Last gear in the drive of a motorised shoe: it turns an axle with a wheel at each end. Distances are from the face of the axle's collar.

- Axle seat: a square, 10.5 mm across flats, its corners left on a 12 mm round. It starts at the collar and ends at 7 mm; beyond that the axle is thinner.
- Mating gear: 34 teeth, module 1, 20 degrees, no profile shift, at 31 mm centre distance. Its 6 mm face lies from 4.5 to 10.5 mm.
- The case leaves a radius of 16 mm round the teeth.
- Torque 10 N m for seconds and 5.3 N m in normal walking, at up to 750 rpm.
- Shock from each footfall; greased for life.
- 12,000 a year.

A centre distance of 31 mm with 34 teeth leaves 28 teeth here. At 10 N m the tooth force is 10 / 0.014 = 714 N, about 340 MPa at the root on a 6 mm face with solid metal under it. With footfall shocks on top, I use 16MnCr5, turned, broached, hobbed and case hardened.

The teeth and the axle's seat don't line up, and that shapes the blank. A 15.5 mm hub reaches back 4.5 mm from the teeth to bear on the collar. On the other face a recess, 21.5 mm across and 4 mm deep, removes metal that would have no square to sit on. It leaves a 2 mm rim under the teeth. That is less than 1.2 times their 2.25 mm depth, so it raises the root stress by about half, to 500 MPa at 10 N m and 270 MPa in walking. Case-hardened 16MnCr5 bears about 430 MPa without end, and more for the seconds at 10 N m.

The square bore is then 6.5 mm long, and 10 N m presses its flats with about 140 MPa at their edges. It has 0.06 mm of play for assembly, filled with retaining compound so that the gear doesn't rattle at each step.

The model, in CadQuery:

```python
"""Axle gear. The axis is Z; the teeth start at z = 0, and the hub's end at z = -4.5 bears on the axle's collar."""

import math
import cadquery as cq

AXLE_D = 10
AXLE_FLATS = 8
MODULE = 1
AXLE_TEETH = 28
BACKLASH = 0.08
FACE = 6
GEAR_HUB_D, GEAR_HUB_L = 15.5, 4.5
GEAR_SEAT_D = 12
GEAR_FLATS = 10.5


def polar(centre, radius, angle):
    return centre[0] + radius * math.cos(math.radians(angle)), centre[1] + radius * math.sin(math.radians(angle))


def turned(steps):
    """A round body about Z through (diameter, z) steps."""
    points = [(0, steps[0][1]), *[(d / 2, z) for d, z in steps if d], (0, steps[-1][1])]
    return cq.Workplane("XZ").polyline(points).close().revolve(360, (0, 0, 0), (0, 1, 0))


def driving_square(play, d=AXLE_D, across=AXLE_FLATS):
    """A square whose corners are left on the journal's round."""
    return cq.Sketch().circle((d + play) / 2).rect(across + play, across + play, mode="i")


def tip_radius(teeth, module=MODULE, shift=0):
    return module * (teeth / 2 + 1 + shift)


def gear_outline(teeth, module=MODULE, shift=0):
    """Involute teeth, 20 degrees pressure angle."""
    pressure, pitch = math.radians(20), module * teeth / 2
    base, tip, root = pitch * math.cos(pressure), tip_radius(teeth, module, shift), pitch - module * (1.25 - shift)
    involute = lambda angle: math.tan(angle) - angle
    at_pitch = (module * (math.pi / 2 + 2 * shift * math.tan(pressure)) - BACKLASH) / (2 * pitch)
    half = lambda r: math.degrees(at_pitch + involute(pressure) - involute(math.acos(min(base / r, 1))))
    low = max(base, root + 0.3 * module)
    radii = (root, low, (2 * low + tip) / 3, (low + 2 * tip) / 3, tip)
    outline = cq.Workplane("XY").moveTo(*polar((0, 0), root, -half(root)))
    for k in range(teeth):
        middle = 360 * k / teeth
        rise, fall = ([polar((0, 0), r, middle + s * half(r)) for r in radii] for s in (-1, 1))
        outline = (
            outline.spline(rise[1:], includeCurrent=True)
            .threePointArc(polar((0, 0), tip, middle), fall[-1])
            .spline(fall[-2::-1], includeCurrent=True)
            .threePointArc(
                polar((0, 0), root, middle + 180 / teeth),
                polar((0, 0), root, middle + 360 / teeth - half(root)),
            )
        )
    return outline.close()


AXLE_RECESS = (21.5, 4)  # diameter and depth
GEAR_PLAY = 0.06  # filled by retaining compound; the square carries the torque
GEAR_HUB = [(GEAR_HUB_D - 0.6, -GEAR_HUB_L), (GEAR_HUB_D, 0.3 - GEAR_HUB_L), (GEAR_HUB_D, -0.5), (GEAR_HUB_D + 1, 0)]

recess = turned([(AXLE_RECESS[0] - 1, FACE - AXLE_RECESS[1]), (AXLE_RECESS[0], FACE - AXLE_RECESS[1] + 0.5), (AXLE_RECESS[0], FACE)])
seat = (
    cq.Workplane("XY")
    .placeSketch(driving_square(GEAR_PLAY, GEAR_SEAT_D, GEAR_FLATS))
    .extrude(FACE + GEAR_HUB_L, both=True)
)

gear = gear_outline(AXLE_TEETH).extrude(FACE).union(turned(GEAR_HUB)).cut(recess).cut(seat)

result = gear
```
